- Job: the main floor of a small four-rotor aircraft. It lies on the four arm roots and carries electronics and tail.
- Datum: the middle of the four rotors; x sideways, y rearward, mm.
- Arms: 14.5 wide, at 45° to the y axis. M3 screws come up from below at 11 and 33.5 from the datum and need lasting threads here. Arms must slide out along the underside.
- Boards: four M3 screws on a 30.5 square at the datum, heads below, directly over the arms.
- Posts, M3 from below: (±10, -27), (±10, 46), (±10.8, 98.8).
- Video transmitter, 26 x 29, centred at y = 70.5: M2 on a 20 square, or M3 on a 30.5 square for other makes. It needs cooling air.
- Capacitor, 12.5 across, lying on the centreline from y = 29 to 54, tied down at y = 35.
- Load: 25 N up at each rotor, 165 out.
- 2,000 a year, outdoors.

The plate spreads the arms' root moments, 25 N x 131.5 mm = 3.3 N m at each outer screw, and everything else hangs on its hole pattern. I rout it from 2 mm 7075-T6 sheet and anodise it.

Four lobes follow the arms past their outer screws. Behind them the body stays 36.2 mm wide as far as the first pair of 30.5 mm transmitter holes, narrows to 27.2 mm, and widens again into ears for the second pair.

The arm screws get 4.2 mm holes for steel press nuts, whose threads outlast repeated arm changes. 7075-T6 is too hard for the common clinching kind, so these have a knurled shank. The board screws sit right over the arms, so their holes are countersunk to 6.4 mm, 1.4 mm deep, and the heads lie flush. All countersinks are on the underside, so the plate is cut that side up.

A 14.4 x 34 mm window lets air reach the transmitter. A triangular window between the rear arms saves mass and leaves the strips along the arms whole. Two holes beside the capacitor pass its tie.

The model, in CadQuery:

```python
"""Deck plate. Drawn underside up. Lies on the arms and carries the stack and the tail."""

from math import cos, radians, sin, sqrt
import cadquery as cq

ARM_ANGLES = (-45, 45, 135, 225)  # front right, rear right, rear left, front left, as the underside is up
DECK_T = 2
M3_CLEAR = 3.2
M2_CLEAR = 2.2
ARM_W = 14.5
ARM_SCREWS = (11, 33.5)  # along the arm
LOBE_R, WAIST_R = 43.5, 16  # reach of the lobes along the arms, and the round between two arms
TAIL_X, TAIL_Y = 10.8, 98.8
DECK_POSTS = [(x, y) for y in (-27, 46) for x in (-10, 10)] + [(x, TAIL_Y) for x in (-TAIL_X, TAIL_X)]
BODY_HALF = 14.6
DECK_FRONT = -31.5
STACK_PITCH = 30.5  # standard 30.5 x 30.5 M3 board pattern
STACK = [(x * STACK_PITCH / 2, y * STACK_PITCH / 2) for x in (-1, 1) for y in (-1, 1)]
STACK_HOLE = 3.6
STACK_SINK = 6.4
PRESS_NUT_HOLE = 4.2  # M3 press nut with a knurled shank, for hard sheet
BAY_Y, VTX_PITCH, EAR_HALF = 70.5, 20, 18.1  # rear bay, with M2 holes on the standard 20 square and M3 on the 30.5
BAY_WINDOW = [(7.2, 57, 4), (7.2, 91, 4)]  # air for the transmitter
CROTCH_WINDOW = [(0, 14, 3), (11, 30.5, 2.5)]  # between the rear arms, clear of the strips that carry their load
CAN_D = 12.5
TIE_T = 1
TIE_Y = 35
TIE_X = (CAN_D + TIE_T) / 2


def rounded(corners):
    """A sketch through corners (x, y, radius)."""
    points = [(x, y) for x, y, _ in corners]
    sketch = cq.Sketch().polygon(points + points[:1])
    for x, y, r in corners:
        sketch = sketch.reset().vertices(cq.selectors.NearestToPointSelector((x, y, 0))).fillet(r)
    return sketch.reset()


def both_sides(half):
    """The corners of an outline that is symmetric about x = 0."""
    return half + [(-c[0], *c[1:]) for c in reversed(half) if c[0]]


def on_arm(angle, r, v=0):
    """The point r along the arm at that angle and v to its left."""
    a = radians(angle)
    return r * cos(a) - v * sin(a), r * sin(a) + v * cos(a)


def lobe(angle):
    return [(*on_arm(angle, LOBE_R, side * ARM_W / 2), 3) for side in (-1, 1)]


CROTCH = ARM_W / sqrt(2)  # where the edges of two arms cross
ARM_HOLES = [on_arm(a, r) for a in ARM_ANGLES for r in ARM_SCREWS]
VTX_HOLES = [(x * VTX_PITCH / 2, BAY_Y + y * VTX_PITCH / 2) for x in (-1, 1) for y in (-1, 1)]
BAY_HOLES = [(x, BAY_Y + y) for x, y in STACK]
TIE_HOLES = [(s * TIE_X, TIE_Y) for s in (-1, 1)]


def deck_outline():
    return rounded(both_sides([
        (-DECK_FRONT - CROTCH, DECK_FRONT, 5), *lobe(-45), (CROTCH, 0, WAIST_R), *lobe(45), (EAR_HALF, EAR_HALF + CROTCH, 2.5),
        (EAR_HALF, 60, 1.5), (13.6, 63.5, 2), (13.6, 79.5, 2), (EAR_HALF, 82, 1.5), (EAR_HALF, 90.5, 1.5), (BODY_HALF, 94.5, 2),
        (BODY_HALF + 0.8, TAIL_Y + 4.6, 4), (7, TAIL_Y + 4.6, 2), (4, TAIL_Y, 3)]))


def deck_windows():
    return [rounded(both_sides(half)) for half in (BAY_WINDOW, CROTCH_WINDOW)]


plate = cq.Workplane("XY").placeSketch(deck_outline()).extrude(DECK_T)
for window in deck_windows():
    plate = plate.cut(cq.Workplane("XY").placeSketch(window).extrude(DECK_T))

result = (
    plate.faces(">Z").workplane(origin=(0, 0, DECK_T))
    .pushPoints(ARM_HOLES).hole(PRESS_NUT_HOLE)
    .pushPoints(DECK_POSTS + BAY_HOLES + TIE_HOLES).hole(M3_CLEAR)
    .pushPoints(STACK).cskHole(STACK_HOLE, STACK_SINK, 90)
    .pushPoints(VTX_HOLES).hole(M2_CLEAR)
)
```
